Therapists must find the status lamps of a shoe-worn pod at a glance. This coloured piece on the pod's cover marks them, and it also frames their window.

Take the cover's flat top as z=17, x across the foot and y towards the ankle, all in mm. The top's rear edge is at about y=16, rounded at 4.5, and the face below it leans 26° from upright. The cover's wall is 2 thick and may be recessed; any hole through it must end up closed against splashes. The window's lens is 24x3.2 with round ends, long side along y, centred at (23.5,0). Its wider flange ends at z=16.3 and must be held from above. Keep between x=10 and x=35.

It is rubbed by hands and trouser hems and wiped with cleaner. Make 2,000 a year.

Paint would wear through where hems rub, so the colour goes into the plastic: ABS, moulded in orange.

The piece is 11.5 mm wide. It starts at y=−17.4, runs back over the rear edge and hooks down to z=10, so the colour shows from above and from behind. It is 1.2 mm thick on the top, of which 0.7 mm is sunk. That leaves 1.3 mm of the cover's wall beneath it. The other 0.5 mm stands proud, with its edge rounded at 0.3 mm.

The opening is 24.3 x 3.5 mm, which gives the lens 0.15 mm a side and traps its flange underneath. Two 1.5 mm pegs near the front end locate the trim in the cover while its glue sets.

The model, in CadQuery:

```python
"""Trim."""

import math
import cadquery as cq

FAR = 80
HEIGHT = 17
REARS = (((0, 22, 0), 78, 13), ((0, 22.6, 0), 95, 26))
REAR_R = 60
BAND_R = 4.5
WALL = 2
FIT = 0.15
TRIM_X, TRIM_W, TRIM_FRONT, TRIM_FOOT, TRIM_RADII = 23.5, 11.5, -17.4, 10, (4.5, 2.5)
TRIM_PROUD, TRIM_EDGE = 0.5, 0.3
TRIM_SINK, PEG_D, PEG_SPAN, PEG_Y = 0.7, 1.5, 5, -14.8
WINDOW_L = 24
WINDOW_W = 3.2
CEILING = HEIGHT - WALL


def facet(point, heading, lean):
    h, up = math.radians(heading), math.radians(lean)
    normal = (math.cos(h) * math.cos(up), math.sin(h) * math.cos(up), math.sin(up))
    return cq.Plane(origin=point, xDir=(-math.sin(h), math.cos(h), 0), normal=normal)


def lying_on(edge, *planes):
    return all(abs((edge.positionAt(t) - p.origin).dot(p.zDir)) < 0.001 for p in planes for t in (0, 0.5, 1))


def touches(edge, shape):
    return all(shape.distance(cq.Vertex.makeVertex(*edge.positionAt(t).toTuple())) < 0.001 for t in (0.3, 0.6))


def skin(inset=0):
    """The pod's top and rear around the trim, or the body that lies so far inside it."""
    rears = [cq.Workplane(facet(*row)).workplane(offset=-inset) for row in REARS]
    ankle = cq.Workplane("XY").box(2 * FAR, 2 * FAR, 1.2 * FAR)
    for rear in rears:
        ankle = ankle.intersect(rear.rect(4 * FAR, 4 * FAR).extrude(2 * FAR))
    ankle = (
        ankle.edges()
        .filter(lambda e: lying_on(e, *(rear.plane for rear in rears)))
        .fillet(REAR_R + inset)
    )
    return (
        cq.Workplane("XY")
        .box(2 * FAR, 2 * FAR, HEIGHT - inset, centered=(True, True, False))
        .cut(ankle)
        .faces(">Z")
        .edges()
        .filter(lambda e: e.Center().y > 0)
        .fillet(BAND_R - inset)
    )


def trim_outline():
    """The trim's outline: round at the toe end as seen from above, and at its foot as seen from the ankle."""
    above = (
        cq.Workplane("XY")
        .center(TRIM_X, TRIM_FRONT + FAR / 2)
        .rect(TRIM_W, FAR)
        .extrude(2 * HEIGHT)
        .edges("|Z")
        .fillet(TRIM_RADII[0])
    )
    behind = (
        cq.Workplane("XZ")
        .center(TRIM_X, TRIM_FOOT + HEIGHT / 2)
        .rect(TRIM_W, HEIGHT)
        .extrude(FAR / 2, both=True)
        .edges("|Y")
        .fillet(TRIM_RADII[1])
    )
    return above.intersect(behind)


# the window is open through the top of the outline
window = (
    cq.Workplane("XY", origin=(TRIM_X, 0, CEILING))
    .slot2D(WINDOW_L + 2 * FIT, WINDOW_W + 2 * FIT, 90)
    .extrude(2 * HEIGHT)
)
outline = trim_outline().cut(window)
outer = skin(-TRIM_PROUD)
trim = outline.intersect(outer).cut(skin(TRIM_SINK))

# the rim of the outside face, and of the window in it
walls, outside = outline.shells().val(), outer.shells().val()
trim = trim.edges().filter(lambda e: touches(e, outside) and touches(e, walls)).fillet(TRIM_EDGE)

pegs = (
    cq.Workplane("XY", origin=(TRIM_X, PEG_Y, CEILING))
    .rarray(PEG_SPAN, 1, 2, 1)
    .circle(PEG_D / 2)
    .extrude(WALL - TRIM_SINK)
)

result = trim.union(pegs)
```
